In a robot's two largest joints, this piece passes the gear's torque to the next link and lets the controller measure it. It also carries the output bearing. 120 a year.

Datum: the gear's mounting face, plus toward the next link; sizes in mm.

- Gear: boss 52 across with a bore of 26, eight M5 screws on a 40 circle. Its cup, 80.7 across, turns with the piece and reaches up to −1.4. Between boss and piece lies a friction shim of 0.2. A cable tube's pilot, 26 across, runs up through both to 8.5 and centres them.
- Crossed roller bearing, bore 90, from −6.5 to +1.5. A ring nut M88 × 1, 4.5 wide, clamps its inner ring from below.
- Next link: face at 11, with a second such shim under it, eight M5 screws on a 76 circle and a 5 mm dowel, pilot 95.
- A seal runs on 95 across, from 3.5 to 7.5.
- A converter board sits on two M2 screws on a 32 circle. It reads foil gauges, 2.6 by 3.5.

Torque: 178 N m lasting, 330 N m at peak. Tilting loads mustn't disturb the reading.

The piece must bend measurably under torque and stay stiff at the bearing. I make it a hub and a rim joined by four spokes. The bearing sits on the rim, so tilting goes past the spokes.

7075 is strong, and strains three times as much as steel at the same stress, which helps the gauges. The body is turned; the windows between the spokes are milled.

Each spoke is 14 mm wide and 9 thick, between a 50 hub and a 66 rim. At peak it carries 330 / (4 × 0.028) = 2.9 kN, which bends its ends at about 41 MPa. The 1.7 mm fillets see more, an estimated 120 MPa, still well under yield. The spoke's sides leave room for a gauge next to the hub's fillet, where the strain is; the middle has none.

A thin skirt below the rim carries bearing seat and thread. Its 83 bore clears the gear cup by 1.1 mm all round.

CAD program (CadQuery, mm):

```python
"""Large torque sensor. The cup drives the hub; the rim runs in the crossed roller bearing, and carries the next link on a dowel and a friction shim. The brief's datum, the piece's face toward the gear, lies at z = 24."""

import math
import cadquery as cq

EDGE = 0.3
LEAD = 0.5
CUP_BOLTS = 8
OUTPUT_BOLTS = 8
SPOKES = 4
OUTPUT_START, OUTPUT_DOWEL, DOWEL_PROUD = 22.5, 180, 4  # first screw of cup and rim, and the rim's dowel, from the first spoke
SHIM = 0.2
ROLLER_W = 8
LOCK_W = 4.5
RELIEF = 1.6
SENSOR_PROUD = 3.5
GAUGE_BOARD_CIRCLE = 32
GAUGE_BOARD_START = 45

# strain wave set: its screws, cup and boss
bolt = 5
cup_l = 23.8
boss_bore = 26
boss_circle = 40
roller_d = 90  # crossed roller bearing's bore
plate = 11  # torque sensor
hub_d = 50
hub_t = 9
rim_d = 66
skirt_bore = 83
out_circle = 76
spoke = 14  # at peak torque 120 MPa at most in the fillets; the spokes yield at four times that torque, long after the gear's teeth slip
spoke_fillet = 1.7
ring_t = 6  # bearing ring
dowel_l = 10  # the output's dowel

hub_z = cup_l + SHIM
top = hub_z + plate
face = top - SHIM
ring_top = top - SENSOR_PROUD
roller_top = ring_top - ring_t
roller_z = roller_top - ROLLER_W
sensor_d = roller_d + 5
lock_d = roller_d - 2
lock_end = roller_z - LOCK_W
dowel_depth = dowel_l - DOWEL_PROUD + 0.3


def corners(rows):
    """A turned outline as (radius, z), from rows of (diameter, z) or (diameter, z, chamfer)."""
    plain, out = [(row[0] / 2, row[1]) for row in rows], []
    for k, row in enumerate(rows):
        here = plain[k]
        if len(row) == 2:
            out.append(here)
            continue
        for other in (plain[k - 1], plain[(k + 1) % len(rows)]):
            share = row[2] / math.dist(here, other)
            out.append((here[0] + (other[0] - here[0]) * share, here[1] + (other[1] - here[1]) * share))
    return out


root, relief = lock_d - 1.4, roller_z + RELIEF
sensor_rows = [
    (boss_bore + 0.02, hub_z, EDGE), (skirt_bore, hub_z), (skirt_bore, lock_end, EDGE), (lock_d, lock_end, 0.7),
    (lock_d, roller_z), (root, roller_z), (root, relief), (roller_d, relief, EDGE),
    (roller_d, roller_top), (sensor_d, roller_top), (sensor_d, face, LEAD), (rim_d, face, EDGE),
    (rim_d, hub_z + hub_t), (boss_bore + 0.02, hub_z + hub_t, EDGE),
]

# The window between the spokes at +x and +y.
sensor_window = (
    cq.Workplane("XY", origin=(0, 0, hub_z))
    .circle(rim_d / 2)
    .circle(hub_d / 2)
    .extrude(plate)
    .intersect(
        cq.Workplane("XY", origin=(spoke / 2, spoke / 2, hub_z - 1))
        .box(rim_d, rim_d, plate + 2, centered=False)
    )
    .edges("|Z")
    .fillet(spoke_fillet)
)

sensor = (
    cq.Workplane("XZ")
    .polyline(corners(sensor_rows))
    .close()
    .revolve(360, (0, 0, 0), (0, 1, 0))
)
for k in range(SPOKES):
    sensor = sensor.cut(sensor_window.rotate((0, 0, 0), (0, 0, 1), k * 360 / SPOKES))

result = (
    sensor
    .copyWorkplane(cq.Workplane("XY", origin=(0, 0, face)))
    .polarArray(boss_circle / 2, OUTPUT_START, 360, CUP_BOLTS)
    .hole(bolt)
    .polarArray(out_circle / 2, OUTPUT_START, 360, OUTPUT_BOLTS)
    .hole(bolt)
    .polarArray(GAUGE_BOARD_CIRCLE / 2, GAUGE_BOARD_START, 360, 2)
    .hole(2)
    .polarArray(out_circle / 2, OUTPUT_DOWEL, 360, 1)
    .hole(bolt - 0.02, dowel_depth)
)
```
